In the head of a medical cart, a 29 kg cylinder lies between two upright steel plates. A bar on each side ties the plates together and carries the head's side cover. Origin: the cylinder's centre; x along its axis, y to the side.

- Cylinder: 130 mm diameter, 130 mm long, lowered in from above after the bars are fitted.
- Plates: facing surfaces at x −66 and x 65; M5 screws come through them at y 71, z ±8.
- Side cover: seats on the plane y 76, with M4 screws from outside at x ±14, z 0.
- A person may push on the cover with 220 N. The bar must not touch the cylinder.
- Jolts of 2 g along x.
- Two per cart, 300 a year.

The cylinder's flank is at y 65 and the cover's seat at y 76. A bar 10 mm thick fills that space and leaves 1 mm for lowering the cylinder past it.

The question is whether 10 mm is stiff enough. With 220 N in the middle of a 131 mm span, a bar 30 mm high in aluminium bends 220 × 131³ / (48 × 69,000 × 2,500) = 0.06 mm, far less than the gap. Steel would only add weight high on the cart. A 2 g jolt puts 285 N on each bar, about 1 MPa.

The 30 mm height also takes two M5 threads in each end, 16 mm apart, so the bar cannot turn on its screws. They are 12 mm deep, more than twice their diameter, as suits aluminium. The cover's two M4 threads go right through.

The bar is milled all round from a block, because its length sets the distance between the plates. It is then tumbled.

The model, in build123d:

```python
"""Tie bar, drawn lying flat. x is the brief's; y runs along the bar's height, and z outward from its middle, which lies at the brief's y 71."""

from build123d import *

PITCH = {2: 0.4, 3: 0.5, 4: 0.7, 5: 0.8, 6: 1, 8: 1.25, 12: 1.75, 24: 3}  # metric coarse threads
CHEEK_SCREW_X = (-14, 14)  # the side cover's screws
SADDLE_T = 10
SADDLE_X = (-76, 65)
TIE = (10, 30)
TIE_SCREW_Z = (-8, 8)
DOWN = (Align.CENTER, Align.CENTER, Align.MAX)


def facing(at, way, x_dir=None):
    """A place whose z axis points that way."""
    return Plane(at, z_dir=way, x_dir=x_dir or ((0, 1, 0) if abs(way[0]) > 0.9 else (1, 0, 0))).location


def sketch_of(points, plane=Plane.XY, radii=0):
    """A polygon. A corner's radius stands in radii, or third in its point, where a negative one is a chamfer."""
    radii = radii if isinstance(radii, list) else [p[2] if len(p) > 2 else radii for p in points]
    points = [tuple(p[:2]) for p in points]
    turn = sum(a[0] * b[1] - a[1] * b[0] for a, b in zip(points, [*points[1:], points[0]]))
    with BuildSketch() as outline:
        Polygon(*(points if turn > 0 else points[::-1]), align=None)
        for point, radius in zip(points, radii):
            corner = outline.vertices().sort_by_distance((*point, 0))[0]
            if radius > 0:
                fillet(corner, radius)
            elif radius < 0:
                chamfer(corner, -radius)
    return plane * outline.sketch


def oblong(u0, u1, v0, v1, radius=0, plane=Plane.XY):
    return sketch_of([(u0, v0), (u1, v0), (u1, v1), (u0, v1)], plane, radius)


def drilled(points, way, diameter, depth):
    """Holes that enter faces which look that way."""
    with Locations(*[facing(p, way) for p in points]):
        Cylinder(diameter / 2, depth, align=DOWN, mode=Mode.SUBTRACT)


def tapped(points, way, size, depth, blind=True):
    """Tapped holes; under a blind thread the drill runs on for three pitches."""
    drilled(points, way, size, depth)
    if blind:
        drilled(points, way, size - PITCH[size], depth + 3 * PITCH[size])


X = (1, 0, 0)
Z = (0, 0, 1)
BACK = (-1, 0, 0)
TIE_X = (SADDLE_X[0] + SADDLE_T, SADDLE_X[1])

with BuildPart() as bar:
    extrude(oblong(*TIE_X, -TIE[1] / 2, TIE[1] / 2), TIE[0] / 2, both=True)
    tapped([(x, 0, TIE[0] / 2) for x in CHEEK_SCREW_X], Z, 4, TIE[0], blind=False)
    for x, way in zip(TIE_X, (BACK, X)):
        tapped([(x, y, 0) for y in TIE_SCREW_Z], way, 5, 12)

result = bar.part
```
